An operator uses this carrier to lower a magnet blank into a deep bore and lift it out after a magnetizing pulse.

- Bore: 65 mm across, 135 mm deep, with a flat seat at the bottom.
- Blank: disc 50 mm across, 20 mm high, about 0.3 kg. Its middle must come 68 mm above the seat.
- Blank off the bore's axis: at most 1 mm, although the pulse pulls it sideways with about 20 N.
- Loading and unloading the blank by hand, outside the bore.
- Lifting by thumb and finger, without tools; nothing may stand out of the bore.
- The field pulses, so no metal.
- The bore's wall can reach 70 °C, and the carrier must not jam.
- One for each of 60 machines a year.

Centring and grip decide this shape. Acetal slides well, machines cleanly and conducts nothing. It is turned from bar, then cross-drilled and milled.

The body is 64 mm across. That leaves 1 mm of play, of which a 45 K rise takes about 0.3 mm, so it stays free. The nest is 50.5 mm across and 10 mm deep, with a 2 mm lead-in. At worst the blank sits 0.5 + 0.25 = 0.75 mm off the axis. The nest's floor is 58 mm up, which puts the blank's middle at 68 mm.

Half of the blank stands above the nest. There the body is milled away on two sides, so fingers can take hold of the disc. What remains is two ears, 32 mm wide and 4.75 mm thick, with 20 mm finger holes. They end at 120 mm, 15 mm below the mouth: within reach, but not standing out. The outer end edges have 2 mm chamfers to find the bore.

CAD program (build123d, mm):

```python
"""Work support."""

from build123d import *

BOX_H = 135
BOARD_T = 8
ROOM = 1
BORE = 65
COIL_H = 100
COIL_Z = 26
SEAT_Z = 8
LINER_L = BOX_H + BOARD_T - SEAT_Z
BLANK_D, BLANK_H = 50, 20
SUPPORT_D, SUPPORT_H = BORE - ROOM, COIL_Z + (COIL_H - BLANK_H) / 2 - SEAT_Z  # centres the blank in the field
NEST_D, NEST_DEPTH, SUPPORT_L, LEAD_IN = BLANK_D + 0.5, 10, LINER_L - 15, 2
EAR_W, EAR_GAP, FINGER_D = 32, NEST_D + 2 * LEAD_IN, 20
FINGER_Z = SUPPORT_L - EAR_W / 2
BASE = (Align.CENTER, Align.CENTER, Align.MIN)
HANG = (Align.CENTER, Align.CENTER, Align.MAX)

rim = SUPPORT_H + NEST_DEPTH
with BuildPart() as support:
    Cylinder(SUPPORT_D / 2, SUPPORT_L, align=BASE)
    chamfer(support.edges().filter_by(GeomType.CIRCLE), LEAD_IN)
    with Locations((0, 0, rim)):
        Cylinder(EAR_GAP / 2, SUPPORT_L, align=BASE, mode=Mode.SUBTRACT)
        Cone(NEST_D / 2, EAR_GAP / 2, LEAD_IN, align=HANG, mode=Mode.SUBTRACT)
        Hole(NEST_D / 2, NEST_DEPTH)
        with GridLocations(0, SUPPORT_D + EAR_W, 1, 2):
            Box(SUPPORT_D, SUPPORT_D, SUPPORT_L, align=BASE, mode=Mode.SUBTRACT)
    with Locations(Location((0, 0, FINGER_Z), (0, 90, 0))):
        Hole(FINGER_D / 2)

result = support.part
```
